Design the insulating body of a motor's 200 V power socket, IP65, at about 100 °C. Heights are from the motor's flat top, x runs along the shaft, and connector axes are turned by -45°.

- Four blades, 2.2 x 0.6 mm, at ±2.5, ±3, with 3.2 mm shoulders from 4.4 to 5.2. Earth is at -2.5, -3.
- Cable plug: its nose needs a 9.4 x 11.4 mm mouth, its skirt a 13 x 15 mm shell with the rim at 13.6. It must fit one way only.
- Below: a lead plug on the motor's top, 13.2 x 12.4 mm and 3.9 high, its corner nearest earth cut off 6.4 mm from the centre. Beside that corner, at x -7.5, y 0, a 1.5 mm pin stands 0.5 mm out of the motor's top.
- A metal plate, 24 x 36.4 mm, clamps the socket at height 1.7, one way round only. Its 4.6 mm bosses stand at x -5 and 6.2, y ±13.7.

20,000 a year.

Pressed-in blades would leave leaks, so the socket is moulded round all four in flame-retardant PBT with glass. The floor runs from 4.0 to 5.6 mm and buries the blades' shoulders with 0.4 mm above and below, which locks them against push and pull.

Above the floor, ribs of 0.8 mm part the mouth into four cells. A key fills the outer corner of the earth cell, so the cable enters one way. Round the shell runs a groove, 1.7 mm wide and 0.95 deep, for the plug's sealing ring; two slides form it.

Below, a 4 mm hollow with one flattened corner takes the lead plug. The flat starts at height 0.8, which clears the pin by 0.3 mm. A round groove about the hollow leaves 0.94 mm for an O-ring of 1.2 mm cord, a squeeze of 22%. The foot is 1.6 mm thick and clears the motor by 0.1 mm, so the ring makes the contact. It has holes for the plate's bosses. A lobe on the plinth lets the plate on one way only.

The model, in CadQuery:

```python
"""Power socket."""

import cadquery as cq

MOULD_DRAFT = 0.6
SOCKET_TURN = -45
LATCH_L = 24
LATCH_W = 36.4
LATCH_R = 3
LATCH_Z = 1.7
LATCH_SCREW_X = (-5, 6.2)
LATCH_SCREW_Y = 13.7
LATCH_BOSS_D = 4.6
SOCKET_L, SOCKET_W, SOCKET_R, SOCKET_H, SOCKET_WALL = 13, 15, 2.5, 13.6, 1.8
CROSS_T = 0.8
CROSS_DROP = 2.2
BAND_Z = 9.8
BAND_W = 1.7
BAND_DEPTH = 0.95
POLE_KEY, POLE_KEY_DROP = 2.2, 0.8  # a key fills the outer corner of the earth cell, so that the cable's plug enters one way only
PLINTH_L, PLINTH_W, PLINTH_H, PLINTH_R, KEY_L, KEY_Y = 17.6, 16.8, 5.6, 3, 10, 10.6
HOLLOW_L, HOLLOW_W, HOLLOW_H, HOLLOW_R, HOLLOW_KEY_X, HOLLOW_KEY_Z = 13.6, 12.8, 4, 2, 6.6, 0.8
STANDOFF, SOCKET_RING_BORE, FACE_CORD, FACE_GAP, FACE_GROOVE_W = 0.1, 19, 1.2, 0.94, 1.6
BLADE_X, BLADE_Y, BLADE_T, BLADE_W = 2.5, 3, 0.6, 2.2
BLADE_TIP, BLADE_FOOT, ANCHOR_W, ANCHOR_H = 10.6, 1, 3.2, 0.8
LATCH_SCREWS = [(x, j * LATCH_SCREW_Y) for x in LATCH_SCREW_X for j in (-1, 1)]


def rounded(length, width, radius, turn=SOCKET_TURN):
    """A sketch of a rectangle with round corners."""
    return cq.Sketch().rect(length, width, angle=turn).vertices().fillet(radius).reset()


def drafted(sketch, height, angle, z=0):
    """A prism on a sketch that lies at z; its sides lean in by the angle as it rises, or as it sinks if the height is negative."""
    return cq.Workplane(origin=(0, 0, z)).placeSketch(sketch).extrude(height, taper=angle)


def turned(body):
    return body.rotate((0, 0, 0), (0, 0, 1), SOCKET_TURN)


def plinth_outline():
    """The socket's plinth, with the lobe that lets the latch plate on one way only."""
    lobe_corners = (
        cq.selectors.NearestToPointSelector((-KEY_L / 2, -KEY_Y, 0))
        + cq.selectors.NearestToPointSelector((KEY_L / 2, -KEY_Y, 0))
    )
    # where the lobe's sides and its end meet the turned rectangle
    kinks = (
        cq.selectors.BoxSelector((-KEY_L / 2 - 0.1, -8, -1), (KEY_L / 2 + 0.1, -6, 1))
        + cq.selectors.BoxSelector((-2, -KEY_Y - 0.1, -1), (2, -KEY_Y + 0.1, 1))
    )
    return (
        rounded(PLINTH_L, PLINTH_W, PLINTH_R)
        .push([(0, -KEY_Y / 2 - 1)])
        .rect(KEY_L, KEY_Y - 2)
        .reset()
        .clean()
        .vertices(lobe_corners)
        .fillet(2)
        .reset()
        .vertices(kinks)
        .fillet(1)
        .reset()
    )


def socket_contacts():
    """The blades, each anchored in the socket's floor."""
    anchors = (
        cq.Workplane(origin=(0, 0, (PLINTH_H + HOLLOW_H) / 2))
        .rarray(2 * BLADE_X, 2 * BLADE_Y, 2, 2)
        .box(BLADE_T, ANCHOR_W, ANCHOR_H)
        .edges("|X")
        .fillet(0.2)
    )
    blades = (
        cq.Workplane(origin=(0, 0, BLADE_FOOT))
        .rarray(2 * BLADE_X, 2 * BLADE_Y, 2, 2)
        .rect(BLADE_T, BLADE_W)
        .extrude(BLADE_TIP - BLADE_FOOT)
    )
    return turned(anchors.union(blades))


def band_outline():
    """The floor of the groove for the plug's sealing ring."""
    return rounded(SOCKET_L - 2 * BAND_DEPTH, SOCKET_W - 2 * BAND_DEPTH, SOCKET_R - BAND_DEPTH)


def hollow_outline(keyed=True):
    """The room under the socket's floor; the corner at the earth blade is cut off as a key."""
    sketch = rounded(HOLLOW_L, HOLLOW_W, HOLLOW_R)
    if keyed:
        sketch = sketch.push([(-HOLLOW_KEY_X - HOLLOW_L / 2, 0)]).rect(HOLLOW_L, HOLLOW_W, mode="s").reset()
    return sketch


mouth_l, mouth_w = SOCKET_L - 2 * SOCKET_WALL, SOCKET_W - 2 * SOCKET_WALL

# latch plate, plinth and shroud
plate = (
    rounded(LATCH_L - 0.8, LATCH_W - 0.8, LATCH_R - 0.4, turn=0)
    .push(LATCH_SCREWS)
    .circle(LATCH_BOSS_D / 2 + 0.15, mode="s")
    .reset()
)
socket = (
    cq.Workplane(origin=(0, 0, STANDOFF))
    .placeSketch(plate)
    .extrude(LATCH_Z - STANDOFF)
    .union(drafted(plinth_outline(), PLINTH_H - LATCH_Z, 1, LATCH_Z))
    .faces(">Z")
    .edges()
    .fillet(0.7)
)
shroud = rounded(SOCKET_L + 0.1, SOCKET_W + 0.1, SOCKET_R)
socket = (
    socket.union(drafted(shroud, SOCKET_H - PLINTH_H, MOULD_DRAFT, PLINTH_H))
    .faces(">Z")
    .edges()
    .chamfer(0.5)
)

mouth = (
    cq.Workplane(origin=(0, 0, SOCKET_H))
    .placeSketch(rounded(mouth_l, mouth_w, 0.6))
    .extrude(-CROSS_DROP)
)
socket = socket.cut(mouth)

# four cells, parted by crossed ribs
cells = (
    cq.Sketch()
    .rarray((mouth_l + CROSS_T) / 2, (mouth_w + CROSS_T) / 2, 2, 2)
    .rect((mouth_l - CROSS_T) / 2, (mouth_w - CROSS_T) / 2)
    .reset()
    .vertices()
    .fillet(0.6)
    .reset()
)
socket = socket.cut(turned(drafted(cells, PLINTH_H + CROSS_DROP - SOCKET_H, MOULD_DRAFT, SOCKET_H - CROSS_DROP)))

corner = (-mouth_l / 2 - 0.2, -mouth_w / 2 - 0.2)
key = (
    cq.Workplane(origin=(0, 0, PLINTH_H))
    .polyline([corner, (corner[0] + POLE_KEY + 0.4, corner[1]), (corner[0], corner[1] + POLE_KEY + 0.4)])
    .close()
    .extrude(SOCKET_H - POLE_KEY_DROP - PLINTH_H, taper=MOULD_DRAFT)
)
socket = socket.union(turned(key))

band_floor = (
    cq.Workplane(origin=(0, 0, BAND_Z - BAND_W / 2))
    .placeSketch(band_outline())
    .extrude(BAND_W)
)
band = (
    cq.Workplane(origin=(0, 0, BAND_Z - BAND_W / 2))
    .circle(SOCKET_W)
    .extrude(BAND_W)
    .cut(band_floor)
)
socket = socket.cut(band)

for keyed, top in ((False, HOLLOW_KEY_Z), (True, HOLLOW_H)):
    socket = socket.cut(drafted(hollow_outline(keyed), top - STANDOFF, 1, STANDOFF))

face_groove = (
    cq.Workplane()
    .circle((SOCKET_RING_BORE + FACE_CORD + FACE_GROOVE_W) / 2)
    .circle((SOCKET_RING_BORE + FACE_CORD - FACE_GROOVE_W) / 2)
    .extrude(FACE_GAP)
)
socket = socket.cut(face_groove).cut(socket_contacts())

result = socket
```
